Four posts carry the belt deck of a small sorting robot above its chassis. All heights here start at the chassis plate's top face.

- Foot: a seat 16.2 mm wide and 1.5 mm deep, with a 6.6 mm hole through the plate below.
- At 94 mm: a 4 mm steel plate with a 14.3 mm hole must rest on the post and be located by it.
- From 98 to 107 mm: a rubber ring of 14.5 mm bore and the plastic shell, with a 15 mm hole, surround the post.
- At 107 mm: the deck's 4 mm base plate rests on the post. Its hole is 8.7 mm wide, free for the lower 3 mm, and has a captive M6 nut on top. The post must locate this plate too.

The deck and its parcel weigh about 190 N in all. The larger load is the clamping force of an M6 bolt, up to 9 kN. The deck has to come off for service from below, without reaching inside. Quantity: 4,000 a year.

Service from below settles the form: a hollow post, with one long M6 bolt through chassis, post and deck into the captive nut. The bore is 6.5 mm.

The outside steps down towards the top, and each step has a job. The 16 mm body stands in the chassis seat and ends in a shoulder at 94 mm, on which the steel plate rests. A 14 mm spigot locates that plate and passes through ring and shell. It ends at 107 mm, where the deck lands. A tip 8.5 mm wide and 2 mm long enters the deck's hole and stops short of the nut. The whole is 1.5 + 107 + 2 = 110.5 mm long.

The bolt's force is highest under the deck, on the ring between the deck's 8.7 mm hole and the spigot's chamfer: 9,000 / 77 = 117 N/mm², well under the yield of 6061-T6. Thick-walled tube needs only facing and turning at both ends. Chamfers lead the post into its seat and the tip into the deck.

The part in CadQuery (millimetres):

```python
"""Post. Hollow, for the bolt that draws the deck's base plate down on it; its tip locates that plate.

z = 0 is the ground; the chassis plate's top face, from which the brief's heights start, is at FLOOR_Z.
"""

import cadquery as cq

FLOOR_Z = 30
TOP_Z = 137
PRESSURE_Z = 124
POST_D, POST_BORE, POST_SPIGOT, POST_SINK, POST_TIP, POST_TIP_L = 16, 6.5, 14, 1.5, 8.5, 2
POST_Z = FLOOR_Z - POST_SINK

# The outline (radius, z) of the turned piece.
POST_FOOT = [(POST_D / 2 - 0.5, POST_Z), (POST_D / 2, POST_Z + 0.5)]
POST_HEAD = [
    (POST_D / 2, PRESSURE_Z),
    (POST_SPIGOT / 2, PRESSURE_Z),
    (POST_SPIGOT / 2, TOP_Z - 0.4),
    (POST_SPIGOT / 2 - 0.4, TOP_Z),
    (POST_TIP / 2, TOP_Z),
    (POST_TIP / 2, TOP_Z + POST_TIP_L - 0.5),
    (POST_TIP / 2 - 0.5, TOP_Z + POST_TIP_L),
]

result = (
    cq.Workplane("XZ")
    .polyline([(POST_BORE / 2, POST_Z), *POST_FOOT, *POST_HEAD, (POST_BORE / 2, TOP_Z + POST_TIP_L)])
    .close()
    .revolve(360, (0, 0, 0), (0, 1, 0))
)
```
